A frame that holds panes of up to 415 kg turns on a spindle and is locked by a spring plunger. The disc connects the frame's main bar to the spindle and takes the plunger.

- Spindle: flange with a spigot 39.8 mm in diameter and 8 mm long. Four M10 threads lie 20 mm to each side and 41 mm above and below the axis, with the bar level.
- Bar: 50 mm square steel tube, welded across the disc's front through the axis.
- Plunger: 10 mm pin, 80 mm from the axis. It enters the disc by 9 mm, 8 of them at full diameter. The frame must lock every 45°, with the first hole 22.5° from the bar.
- Fitters may wrench the locked frame with 300 N m.
- Holders that slide along the bar need an inward stop at least 90 mm from the axis.
- The pane hangs 139 mm ahead of the flange. Made 120 times a year, for outdoor use.

One flat disc of S355, 192 mm in diameter and 10 mm thick, does all three jobs. Its rim lies 96 mm from the axis and stops the sliding holders, so they need no stop of their own. It also leaves 10.8 mm of steel outside the plunger's holes.

Wrenching with 300 N m puts 300 / 0.08 = 3.75 kN on the plunger. Over the 8 mm where the pin bears at full diameter that is 47 MPa on the hole. The eight holes are 10.3 mm, so the pin drops in easily and the frame has only about 0.2° of play.

The pane pulls hardest on the upper screws with the bar upright: 4.07 kN × 139 / 40 = 14.1 kN for the pair. Their heads clear the bar by 8 mm, which leaves room for its weld and for a key. Four of the plunger's holes lie only 0.5 mm from the bar's sides, 69 to 79 mm along it from the axis. The weld must therefore stop 60 mm from the axis each way, or it runs into them. The 120 mm left on each side, 3 mm in the throat, take about 40 MPa from the pane.

The centre hole, 40.2 mm, sits on the spigot and takes the shear. The disc is laser-cut, the index holes are drilled in a jig for even spacing, and the whole is zinc-plated after welding.

The part in CadQuery (millimetres):

```python
"""Index disc, lying flat: the bar runs along x on the face at z = 0, and the spindle's flange meets the other face. With the bar level, y points up."""

import cadquery as cq

TAPER = (40, 68, 19)  # the spindle's tapered roller bearing 32008; the spigot is 0.2 under its bore of 40
TURN_LOCK_R = 80
TURN_STOPS = 8
LOCK_D = 10
LOCK_PLAY = 0.3
SPINDLE_SCREWS = [(y, z) for y in (-20, 20) for z in (-41, 41)]
INDEX_D = 192
INDEX_T = 10

disc = (
    cq.Workplane("XY")
    .circle(INDEX_D / 2)
    .extrude(INDEX_T)
    .faces(">Z")
    .workplane()
    .hole(TAPER[0] + 0.2)
    .pushPoints(SPINDLE_SCREWS)
    .hole(11)
    .polarArray(TURN_LOCK_R, 180 / TURN_STOPS, 360, TURN_STOPS)
    .hole(LOCK_D + LOCK_PLAY)
)

result = disc
```
